A micro servo's output shaft needs an upper bearing in its glass-filled nylon lid. The shaft is hardened steel, ground to 4.985 mm. Measured up from its 6 mm shoulder, the journal is 2.68 mm long, then the spline begins. Leave 0.08 mm of float above the shoulder, which may rub on the bearing's lower face.

The bearing sits in a pad under the lid's top, 8.2 mm wide, which also holds a 4.2 mm bush, 6.15 mm away between centres, and at least 0.8 mm of plastic must remain round the bearing. At stall the shaft pushes sideways with 344 N for up to half a second. It swings through 180 degrees at no more than 80 rpm, greased once for life, in dusty air. The spline, 4.95 mm over its teeth, is pushed through from below at assembly. Quantity: 30,000 a year.

With 344 N on a 5 mm journal and slow swinging, this is a plain bearing's job. I turn it from phosphor bronze, which runs well on hardened steel with little grease, and ream the bore to 5.0 mm. That leaves 0.015 mm of play.

The journal offers 2.68 mm. A length of 2.5 mm leaves the 0.08 mm float below and 0.1 mm before the spline. After the lead-in, 2.35 mm of plain bore remains: 344 / (5 × 2.35) = 29 MPa.

The outside is 6.6 mm, so the pad keeps 0.8 mm of plastic on each side, just the least allowed. Towards the 4.2 mm bush, though, only 6.15 − 3.3 − 2.1 = 0.75 mm remains, so the bearing as drawn misses the need by 0.05 mm. Its outside and its seat must come down to 6.5 mm, which leaves 0.8 mm there and a bronze wall of 0.75 mm. The outside is knurled and 0.025 mm oversize, to press in and stay put. Both outer edges have 0.1 mm chamfers, and the bore has a 0.15 mm lead-in on the side where the spline enters.

The model, in FreeCAD:

```python
"""Output bush."""

import FreeCAD as App
import Part
from FreeCAD import Vector

OUTPUT_BUSH = (6.6, 2.5)
BUSH_EDGE = 0.1
BUSH_PRESS = 0.025
JOURNAL_D = 5
JOURNAL_EDGE = 0.15


def bush(bore, outside, length):
    """Its outside is knurled, and drawn plain; the bore has its lead-in at the top. Drawn upside down: in the servo this top faces down, to the shaft's shoulder."""
    sleeve = Part.makeCylinder((outside + BUSH_PRESS) / 2, length)
    rims = [e for e in sleeve.Edges if isinstance(e.Curve, Part.Circle)]
    sleeve = sleeve.makeChamfer(BUSH_EDGE, rims)
    sleeve = sleeve.cut(Part.makeCylinder(bore / 2, length))
    lead_in = Part.makeCone(bore / 2, bore / 2 + JOURNAL_EDGE, JOURNAL_EDGE, Vector(0, 0, length - JOURNAL_EDGE))
    return sleeve.cut(lead_in).removeSplitter()


result = bush(JOURNAL_D, *OUTPUT_BUSH)
Part.show(result)
```
